This block is a glue valve's chamber and its mount on a robot. Heights in mm from its lower face.
- Below: flange with 12.95 spigot, 2.5 long, a 14 x 1.5 face ring and four M4 screws on a 16.5 square, reaching in 5.5. On the spigot lies a seat: heel 12.95 x 1.2, then a 5 mm lip up to 5.6.
- Packing: washer with heel 7.45 (20 to 21.2) and 5 mm lip down to 18.1; housing 9.95 across (21.2 to 27.2) with an 8 x 1 ring; M12 x 1 gland up to 35.7. Both lips carry 5 x 1.5 rings.
- Above, at 33.5: spacer with 16 bore and four M3 screws on an 18 square, reaching in 4.5.
- Stem 3.97 through the centre.
- Front: G1/8 inlet at 11.5, 8 mm stud.
- Either side: two M4, 15 apart, at 23.5.

Glue (epoxies, silicones) reaches 30 kgf/cm². Keep within 30 square. We need 1,500 a year.

Seat and packing must share one axis, so I turn the block from square bar, bored from both ends, then drill and tap it. Stainless 303 resists the glues and cuts well.

- The section is 26 mm square with turned corners.
- A 5.5 mm chamber leaves 0.77 mm around the stem for glue.
- Both lip pockets are 7.5 mm across. On a 5 mm lip that squeezes a 1.5 mm ring to 1.25 mm. Their mouths flare so the ring is not cut.
- The packing pocket ends in a shoulder at 21.2, where the housing seats metal on metal.
- A 15.95 x 2.5 register centres the spacer.
- The inlet thread is 10 mm long, enough for the 8 mm stud behind the tap's lead.
- The mounting holes run right through and are tapped from both sides. They pass 0.85 mm from the housing bore, the wall to watch.

The model, in CadQuery:

```python
"""Fluid body."""

from math import radians, tan
import cadquery as cq

M3 = (3, 0.5, 2.5)
M4 = (4, 0.7, 3.3)
M12F = (12, 1, 11)
G18 = (9.73, 0.907, 8.8)  # ISO 228 G1/8
edge = 0.2  # broken edges and seams
lead = 0.3  # lead-in on spigots, bores and shaft ends
seal_lead = 1.2
pocket_lead, pocket_flare = 0.6, 0.35  # lead-in of a lip pocket, for its O-ring: its length, and how far it opens a side
drill_angle = 140
pilot_play = 0.05  # a spigot in its register, on diameter
run_out = 1.5  # tap drill beyond a full thread
side = 26
corner_d = 32.5
body_l = 33.5
flange_ring = (14, 1.5)
face_seal_h = 1.15  # face recess for a 1.5 cord
flange_pitch = 16.5
flange_spigot_l = 2.5
heel_t = 1.2
lip_pocket_d, lip_pocket_h = 7.5, 2
seat_d = 13
flange_seal_d = flange_ring[0] + 2 * flange_ring[1]
seat_depth = flange_spigot_l + heel_t
chamber_d = 5.5
packing_d, packing_floor = 10, 18
housing_floor = packing_floor + lip_pocket_h + heel_t
register_d, register_l = 16, 2.5
gland_tap_l = 7.5
inlet_z, inlet_mouth_d = 11.5, 11
inlet_thread_l = 10  # 8.6 of full thread behind a bottoming tap's lead, for the 8 mm stud of ISO 1179
mount_z, mount_pitch = 23.5, 15
mount_thread_l = 8
flange_tap_l = 7
tie_tap_l, tie_drill_l = 5.5, 6.5
tie_pitch = 18


def point(d):
    """Length of a drill's point."""
    return d / 2 / tan(radians(drill_angle / 2))


def turned(*corners):
    """Solid turned about Z, through corners given as (diameter, z)."""
    return (
        cq.Workplane("XZ")
        .polyline([(d / 2, z) for d, z in corners])
        .close()
        .revolve(360, (0, 0, 0), (0, 1, 0))
    )


def square_block(length):
    """A length of the square section with turned corners and broken ends."""
    return (
        cq.Workplane("XY")
        .rect(side, side)
        .extrude(length)
        .intersect(cq.Workplane("XY").circle(corner_d / 2).extrude(length))
        .faces("|Z")
        .edges()
        .chamfer(edge)
    )


def tapped_hole(thread, depth, drilled, mouth=None):
    """A countersunk tapped hole that runs down from z = 0 and ends in the drill's point."""
    major, _, core = thread
    mouth = mouth or major + 2 * edge
    return turned((0, 0), (mouth, 0), (major, (major - mouth) / 2), (major, -depth), (core, -depth),
                  (core, -drilled), (0, -drilled - point(core)))


def port_face(z):
    return cq.Plane(origin=(0, -side / 2, z), xDir=(1, 0, 0), normal=(0, -1, 0))


def side_face(way, z):
    return cq.Plane(origin=(way * side / 2, 0, z), xDir=(0, 1, 0), normal=(way, 0, 0))


def lip_pocket(mouth, floor):
    """Corners of the pocket for a lip and its O-ring, from the lead-in at its mouth to its floor."""
    way = 1 if floor > mouth else -1
    return [(lip_pocket_d + 2 * pocket_flare, mouth), (lip_pocket_d, mouth + way * pocket_lead), (lip_pocket_d, floor)]


top, spigot_d = body_l + register_l, register_d - pilot_play
thread_end = top - gland_tap_l
body = square_block(body_l)
# register for the spacer
body = body.union(turned((0, body_l), (spigot_d, body_l), (spigot_d, top - lead), (spigot_d - 2 * lead, top), (0, top)))
# seal recess, seat bore and the pocket for the seat's lip
body = body.cut(turned((0, 0), (flange_seal_d, 0), (flange_seal_d, face_seal_h), (seat_d + 2 * lead, face_seal_h), (seat_d, face_seal_h + lead),
                       (seat_d, seat_depth), *lip_pocket(seat_depth, seat_depth + lip_pocket_h), (0, seat_depth + lip_pocket_h)))
# gland thread, housing bore and the pocket for the lower packing
body = body.cut(turned((0, top), (M12F[0] + 2 * edge, top), (M12F[0], top - edge), (M12F[0], thread_end), (M12F[2], thread_end), (M12F[2], thread_end - run_out),
                       (packing_d, thread_end - run_out - seal_lead), (packing_d, housing_floor), *lip_pocket(housing_floor, packing_floor),
                       (0, packing_floor)))
# glue chamber
body = body.cut(cq.Workplane("XY").circle(chamber_d / 2).extrude(top))
# glue inlet, ISO 228 G1/8, whose tap drill opens into the chamber
inlet = tapped_hole(G18, inlet_thread_l, inlet_thread_l + run_out, inlet_mouth_d).val()
body = body.cut(
    cq.Workplane(port_face(inlet_z)).pushPoints([(0, 0)]).eachpoint(lambda loc: inlet.moved(loc), True)
)
# M4 mounting holes, drilled through and tapped from both sides
mount = tapped_hole(M4, mount_thread_l, side / 2).val()
for way in (1, -1):
    body = body.cut(
        cq.Workplane(side_face(way, mount_z))
        .pushPoints([(-mount_pitch / 2, 0), (mount_pitch / 2, 0)])
        .eachpoint(lambda loc: mount.moved(loc), True)
    )
flange_hole = tapped_hole(M4, flange_tap_l, flange_tap_l + run_out).val()
body = body.cut(
    cq.Workplane(cq.Plane(origin=(0, 0, 0), xDir=(1, 0, 0), normal=(0, 0, -1)))
    .rarray(flange_pitch, flange_pitch, 2, 2)
    .eachpoint(lambda loc: flange_hole.moved(loc), True)
)
tie_hole = tapped_hole(M3, tie_tap_l, tie_drill_l).val()
body = body.cut(
    cq.Workplane("XY", origin=(0, 0, body_l))
    .rarray(tie_pitch, tie_pitch, 2, 2)
    .eachpoint(lambda loc: tie_hole.moved(loc), True)
)

result = body
```
